Design the carrier between a small rover's suspension and one driven wheel. Datum: the axle is z, outward; z = 0 is the wheel's middle; y points down.

- Suspension: two 3 mm pins along x at z = −45, y = 17 and −30, between legs 42 apart.
- Hub, with bearings 6801 (12 × 21 × 5) from z = 5 and 6802 (15 × 24 × 5) from z = 16. Its M4 set screw, at z = 13, needs a key.
- Gearmotor: 37 mm across, front face at z = −2, centred at y = −7. M3 threads lie every 60° on a 31 mm circle, the first at 30°. A 12 mm collar surrounds the shaft. The hub must be able to centre it.
- Wheel: 66 mm bore. Its disc is at z = 28, with a central cone from radius 13 there to radius 10 at z = 23.

Loads: 78 N up at z = 0; 1.5 N m from the motor. Grit and dew. Eight a year.

Bearings, motor and pins lie on different axes, so this is a printed part: PA12, with both bearing seats and the retaining ring's groove milled in one set-up to keep them in line.

The seats are 21.05 and 24.05 mm, which leaves room for retaining compound. A ring in a 25.2 mm groove at z = 21 holds the outer bearing. The boss is 30 mm across, so 2.4 mm of wall remains outside the groove. It ends at z = 24.3, and the wheel's cone turns inside its mouth.

The motor sits in a 37.8 mm sleeve with 1.8 mm walls and behind a 3 mm front wall with 3.8 mm screw holes. It can shift 0.4 mm each way until the hub has centred it.

Two ribs, 2.5 mm thick, brace the boss against that wall. The pin eyes make a block 41.5 mm long, 0.25 mm clear of each leg. A 4 mm hole in the underside of the boss passes the set screw's key and lets water out.

The model, in FreeCAD:

```python
"""Upright. z is the axle, outward; y points down. The motor lies in the sleeve, the bearings in the boss"""

import math
import FreeCAD as App
import Part
from FreeCAD import Vector

HUB_Z = 5
HUB_COLLAR = 6
HUB_SCREW_Z = 8
INNER_BEARING, OUTER_BEARING = (12, 21, 5, 14.9), (15, 24, 5, 17.9)  # 6801 and 6802, sealed: bore, outside, width, inner ring
OUTER_BEARING_Z = HUB_Z + INNER_BEARING[2] + HUB_COLLAR
CIRCLIP_D = 25.2
CIRCLIP_SLOT = 1.3
CIRCLIP_Z = OUTER_BEARING_Z + OUTER_BEARING[2]
UPRIGHT_BOSS_D, UPRIGHT_TOP = 30, CIRCLIP_Z + CIRCLIP_SLOT + 2
SEAT_GAP = 0.05
MOTOR_D = 37
MOTOR_OFFSET, MOTOR_FACE, MOTOR_WALL, MOTOR_PCD = 7, -2, 3, 31
MOTOR_FLOAT = 0.4  # the hub centres the motor by its shaft before its screws are tightened
PIVOT_RISE = 47
WISHBONE_GAP = 42
EYE_D = 10
WHEEL_OUT, WHEEL_UP = 45, 17  # wheel centre from the wishbone's outer pin
PIN_BORE = 3.2
SIDE_PLAY = 0.25
X, Y, Z = Vector(1, 0, 0), Vector(0, 1, 0), Vector(0, 0, 1)


def sin(angle):
    return math.sin(math.radians(angle))


def cos(angle):
    return math.cos(math.radians(angle))


def polar(radius, angle):
    return radius * cos(angle), radius * sin(angle)


def boss(d, height, way, *places):
    """Round bosses from each place along way."""
    return [Part.makeCylinder(d / 2, height, Vector(*at), way) for at in places]


def holes(part, d, depth, way, *places):
    return part.cut(boss(d, depth, way, *places))


MOTOR_SCREWS = [(x, y - MOTOR_OFFSET) for x, y in (polar(MOTOR_PCD / 2, a) for a in (210, 270, 330))]
stock = 0

half = WISHBONE_GAP / 2 - SIDE_PLAY
back, front = -WHEEL_OUT - EYE_D / 2, MOTOR_FACE + MOTOR_WALL
pins = WHEEL_UP, WHEEL_UP - PIVOT_RISE
bore = MOTOR_D + 2 * MOTOR_FLOAT

high, low = pins
top = back + EYE_D
a1, a2 = Vector(-half, high, back), Vector(-half, high, top)
b1, b2 = Vector(-half, low, back), Vector(-half, low, top)
slot = Part.Wire([
    Part.Arc(a1, Vector(-half, high + EYE_D / 2, -WHEEL_OUT), a2).toShape(),
    Part.LineSegment(a2, b2).toShape(),
    Part.Arc(b2, Vector(-half, low - EYE_D / 2, -WHEEL_OUT), b1).toShape(),
    Part.LineSegment(b1, a1).toShape(),
])
upright = Part.Face(slot).extrude(X * (2 * half))

solids = boss(bore + 3.6, front - back, Z, (0, -MOTOR_OFFSET, back))
solids += boss(UPRIGHT_BOSS_D, UPRIGHT_TOP - MOTOR_FACE, Z, (0, 0, MOTOR_FACE))
corners = [Vector(x, -1.25, z) for x, z in ((7, 0), (bore / 2 + 1, 0), (7, OUTER_BEARING_Z))]
rib = Part.Face(Part.makePolygon(corners + corners[:1])).extrude(Y * 2.5)
for a in (240, 300):  # ribs between the motor's screws
    solids.append(rib.rotated(Vector(0, 0, 0), Z, a).translated(Vector(0, -MOTOR_OFFSET, front)))
upright = upright.multiFuse(solids).removeSplitter()

upright = holes(upright, bore, MOTOR_FACE - back, Z, (0, -MOTOR_OFFSET, back))
upright = holes(upright, 12 + 2 * MOTOR_FLOAT, MOTOR_WALL, Z, (0, 0, MOTOR_FACE))
upright = holes(upright, INNER_BEARING[1] - 3, HUB_Z, Z, (0, 0, front))
upright = holes(upright, INNER_BEARING[1] + 1, UPRIGHT_TOP, Z, (0, 0, HUB_Z + INNER_BEARING[2]))
for bearing, z in ((INNER_BEARING, HUB_Z), (OUTER_BEARING, OUTER_BEARING_Z)):
    upright = holes(upright, bearing[1] + SEAT_GAP - 2 * stock, UPRIGHT_TOP, Z, (0, 0, z + stock))
rims = [e for e in upright.Edges if abs(e.CenterOfMass.z - UPRIGHT_TOP) < 1e-4]
upright = upright.makeChamfer(0.5, [min(rims, key=lambda e: e.Length)])
if not stock:
    upright = holes(upright, CIRCLIP_D, CIRCLIP_SLOT, Z, (0, 0, CIRCLIP_Z))
upright = holes(upright, 4, UPRIGHT_BOSS_D, Y, (0, 0, HUB_Z + HUB_SCREW_Z))  # way for the set screw's key, and a drain
upright = holes(upright, 3 + 2 * MOTOR_FLOAT, MOTOR_WALL, Z, *[(x, y, MOTOR_FACE) for x, y in MOTOR_SCREWS])
upright = holes(upright, PIN_BORE, 2 * half, X, *[(-half, y, -WHEEL_OUT) for y in pins])

result = upright.removeSplitter()
Part.show(result)
```
